This is the shell of a heater module that sits in a stack: a base below it, another module on top. We need 100 a year.

Take x from the middle and y back from the module's front face. The module is 130 wide, 78 high and 135 deep. End frames cover 4 mm at each end and enter the shell with spigots of 126.7 × 74.7 mm. A flat plate 92 mm wide, centred, is welded in from inside to close the bottom.

The base has two plain 6 mm pins at x ±54, y 117.5. It also has two headed pins at x ±52.5, y 25.5, with a 6 mm neck 1.75 high under a 10 mm head. The module is set down 8 mm behind its place and drawn forward under the heads. Straps screwed on at the rear, down to the base, then bar the way back. Four pins in the same places stand on the roof for the next module, each held by an M4 screw from inside.

When the stack is lifted, a front pin may pull with 210 N (estimate). The outside is visible and wiped with alcohol.

Headed pins decide the floor. Each front hole starts as a 10.4 mm opening at y 17.5, where the head enters, and runs on as a 6.4 mm slot to the pin's final place. There the left head laps 1.8 mm over the sheet on each side, the right one 1 mm. The rear pins get slots 14.4 mm long for the same 8 mm travel. On the right, all openings are 1.6 mm wider, so the left side locates and the right takes up scatter from the bends.

One strip of 1.52 mm stainless 304 is laser-cut and bent at four corners; tooling for a drawn or cast shell would not pay at 100 a year. The ends turn in 24 mm at the bottom and leave 82 mm open, so the closing plate laps 5 mm on each side and hides errors in the bends.

The sheet passes under the heads with 1.75 − 1.52 = 0.23 mm to spare. At 210 N it bends to an estimated 165 MPa, against a yield of 215; a lift test must confirm that. The roof has four 4.2 mm holes for the pins' screws.

CAD program (FreeCAD, mm):

```python
"""Heater wrap, drawn facing the operator: x right from the middle, y up from mid-height, z out of the module's front face. The brief's y is -z here."""

import FreeCAD as App
import Part
from FreeCAD import Vector

SHEET = 1.52
MODULE_W = 130
MODULE_H = 78
DEPTH = 135
SMALL = (MODULE_W, MODULE_H)
PIN_X = 54
PIN_SPAN = 100
PIN_D = 6
PIN_HOLE = 6.4
PIN_SLOT, ROOF_HOLE = 8, 4.2  # the floor's right-hand slots are wider, which takes up the scatter of the bends
PIN_YS = (DEPTH / 2 - PIN_SPAN / 2, DEPTH / 2 + PIN_SPAN / 2)
SMALL_PIN_XS = (-PIN_X, PIN_X)
HOOK_X = 52.5
HOOK_SLIDE = 8
HOOK_D = 10
KEYHOLE = 10.4
HOOKS = [(x, PIN_YS[0] + HOOK_SLIDE) for x in (-HOOK_X, HOOK_X)]
REAR_PINS = [(x, PIN_YS[1]) for x in SMALL_PIN_XS]
CORNER = 2 * SHEET
RETURN = 24
FRAME_RIM = 4
WRAP_L = DEPTH - 2 * FRAME_RIM
Y = Vector(0, 1, 0)
Z = Vector(0, 0, 1)


def rounded_rectangle(w, h, r, x=0, y=0):
    """A face in XY with round corners, centred on x, y."""
    a, b = w / 2 - r, h / 2 - r
    corners = [(a, b, 0), (-a, b, 90), (-a, -b, 180), (a, -b, 270)]
    arcs = [Part.makeCircle(r, Vector(x + cx, y + cy, 0), Z, start, start + 90) for cx, cy, start in corners]
    edges = []
    for i, arc in enumerate(arcs):
        edges.append(Part.makeLine(arcs[i - 1].Vertexes[-1].Point, arc.Vertexes[0].Point))
        edges.append(arc)
    return Part.Face(Part.Wire(edges))


def drill(points, way, d, depth):
    """Holes into the face that looks that way."""
    return [Part.makeCylinder(d / 2, depth, p, way * -1) for p in points]


def keyholes():
    """A floor that is set down behind its place and drawn forward under the hook pins' heads; the rear straps then bar the way back."""
    holes = []
    for (x, y), (rear_x, rear_y), wide in zip(HOOKS, REAR_PINS, (PIN_HOLE, PIN_SLOT)):
        for slot_x, slot_y in ((x, HOOK_SLIDE / 2 - y), (rear_x, HOOK_SLIDE / 2 - rear_y)):
            holes.append(rounded_rectangle(wide, HOOK_SLIDE + PIN_HOLE, PIN_D / 2, slot_x, slot_y))
        holes.append(rounded_rectangle(KEYHOLE + wide - PIN_HOLE, KEYHOLE, HOOK_D / 2, x, HOOK_SLIDE - y))
    return holes


size = SMALL
floor_holes = keyholes()
roof_holes = HOOKS + REAR_PINS

w, h = size
outer = rounded_rectangle(w, h, CORNER).extrude(Z * -WRAP_L)
inner = rounded_rectangle(w - 2 * SHEET, h - 2 * SHEET, CORNER - SHEET).extrude(Z * -WRAP_L)
part = outer.cut(inner).translated(Z * -FRAME_RIM)
part = part.cut(Part.makeBox(w - 2 * RETURN, 4 * SHEET, WRAP_L,
                             Vector(-w / 2 + RETURN, -h / 2 - 2 * SHEET, -FRAME_RIM - WRAP_L)))

floor = App.Placement(Vector(0, -h / 2, 0), App.Rotation(Vector(1, 0, 0), 90))
for hole in floor_holes:
    part = part.cut(hole.extrude(Z * -SHEET).transformed(floor.toMatrix()))

for hole in drill([Vector(x, h / 2, -y) for x, y in roof_holes], Y, ROOF_HOLE, SHEET):
    part = part.cut(hole)

result = part
Part.show(result)
```
